Loose wires lie close behind the encoder of a spindle motor. A cover must keep them off the board and hold the board down. Heights are from the motor's rear face, z = 0.

- Motor end: a round rim, 28 mm across, below z = 0.
- Board: 26.5 mm across, top face at z = 11.1, on two posts at (±10.5, 0) mm with M2 threads.
- Sockets on the board, which must stay reachable: 10 x 2.9 mm at (0, -5.5), 4.25 high; 11.9 x 4.5 at (0, 4.4) and 7.9 x 4.5 at (0, 9.9), both 6 high.
- Five leads rise through a notch in the board's edge at 45°, 4 mm wide, its round end centred 11.5 mm from the axis, and are already plugged into the middle socket when the cover goes on.
- Surrounding tube: 31.6 mm bore, up to 0.3 mm off centre.
- The motor may reach 100 °C.
- 1,500 a year; no conducting surface near the board.

Plastic insulates, and a cup with shaped windows costs little once a mould exists. All openings face the same way, so a plain two-plate mould without slides will do for 1,500 a year. Glass-filled PA6 stands the motor's heat.

The wall is 1.2 mm with 1° of draft. At the rim the cup is 30.6 mm across outside, which still clears the tube at its worst by 0.1 mm, with the cup pushed aside by its 0.1 mm of play on the motor. It laps 2 mm over the motor's end, on a 28.2 mm inside diameter.

Two bosses, 4.6 mm across, reach 2 mm down from the roof and press the board onto its posts. The same M2 screws hold both.

The sockets are taller than the room under the roof, so they stand through it with about 0.5 mm round them. The window for the two large ones runs on over the board's notch. Without that, the roof would land on the plugged leads. Inner and outer edges of the roof are rounded for flow and strength.

The model, in CadQuery:

```python
"""Encoder cover, roof up. Its origin lies in the plane of the open rim, 2 mm below the motor's rear face."""

import math
import cadquery as cq

CLEAR = {2: 2.2, 2.5: 2.7, 3: 3.4}
BOSS_TOP = 19
RING_L = 19
ADAPTER_T = 6
CASE_L = 58
BELL_T = 1.5
POST_R = 10.5
POST_L = 9.5
WAY_W = 4
WAY_ANGLE = 45
BOARD_T, ENCODER_D, BOARD_WAY_R = 1.6, 26.5, 11.5
COVER_ID, COVER_WALL, COVER_LAP, COVER_ROOM, COVER_DRAFT, COVER_BOSS = 28.2, 1.2, 2, 2, 1, 4.6
SIGNAL_AT, SIGNAL_SOCKET = (0, -5.5), (10, 2.9, 4.25)  # JST SH, 8 ways
STATOR_AT, STATOR_SOCKET = (0, 4.4), (11.9, 4.5, 6)  # JST PH, 5 ways
PHASE_AT, PHASE_SOCKET = (0, 9.9), (7.9, 4.5, 6)  # JST PH, 3 ways
WINDOW_GAP = 0.5
RING_TOP = BOSS_TOP + RING_L
CASE_Z = RING_TOP + ADAPTER_T
CASE_TOP = CASE_Z + CASE_L
ENCODER_Z = CASE_TOP + BELL_T + POST_L
COVER_Z = CASE_TOP + BELL_T - COVER_LAP
COVER_H = ENCODER_Z + BOARD_T + COVER_ROOM + COVER_WALL - COVER_Z


def polar(r, angle):
    return r * math.cos(math.radians(angle)), r * math.sin(math.radians(angle))


POSTS = [(POST_R, 0), (-POST_R, 0)]
BOARD_WAY_AT = polar(BOARD_WAY_R, WAY_ANGLE)
BOARD_SOCKETS = {"Signal": (SIGNAL_AT, SIGNAL_SOCKET), "Stator": (STATOR_AT, STATOR_SOCKET), "Phase": (PHASE_AT, PHASE_SOCKET)}


def cover_room():
    """What the encoder cover's core forms: the room inside it, less the two bosses that press the board."""
    roof = COVER_H - COVER_WALL
    room = (
        cq.Workplane("XY")
        .circle(COVER_ID / 2 + COVER_LAP * math.tan(math.radians(COVER_DRAFT)))
        .extrude(roof, taper=COVER_DRAFT)
        .faces(">Z")
        .edges()
        .fillet(COVER_WALL / 2)
    )
    bosses = (
        cq.Workplane("XY", origin=(0, 0, roof))
        .pushPoints(POSTS)
        .circle(COVER_BOSS / 2)
        .extrude(-COVER_ROOM)
    )
    return (
        room.cut(bosses)
        .faces(">Z")
        .edges(cq.selectors.RadiusNthSelector(0))
        .fillet(COVER_WALL / 3)
    )


def cover_windows():
    """Openings round the sockets; one runs on over the board's notch, so that the cover comes down over the plugged leads."""
    windows = cq.Workplane("XY")
    for at, (long, wide, _) in BOARD_SOCKETS.values():
        windows = windows.moveTo(*at).rect(long + 2 * WINDOW_GAP, wide + 2 * WINDOW_GAP).extrude(COVER_H)
    return (
        windows.moveTo(0, BOARD_WAY_AT[1] - WAY_W / 2)
        .rect(ENCODER_D / 2, ENCODER_D / 2, centered=False)
        .extrude(COVER_H)
        .intersect(cq.Workplane("XY").circle(ENCODER_D / 2).extrude(COVER_H))
        .edges("|Z")
        .filter(lambda e: e.Center().y < PHASE_AT[1])
        .fillet(WINDOW_GAP)
    )


cover = (
    cq.Workplane("XY")
    .circle(COVER_ID / 2 + COVER_WALL)
    .extrude(COVER_H, taper=COVER_DRAFT)
    .faces(">Z")
    .edges()
    .fillet(1.5 * COVER_WALL)
    .cut(cover_room())
    .cut(cover_windows())
    .cut(cq.Workplane("XY").pushPoints(POSTS).circle(CLEAR[2] / 2).extrude(COVER_H))
)

result = cover
```
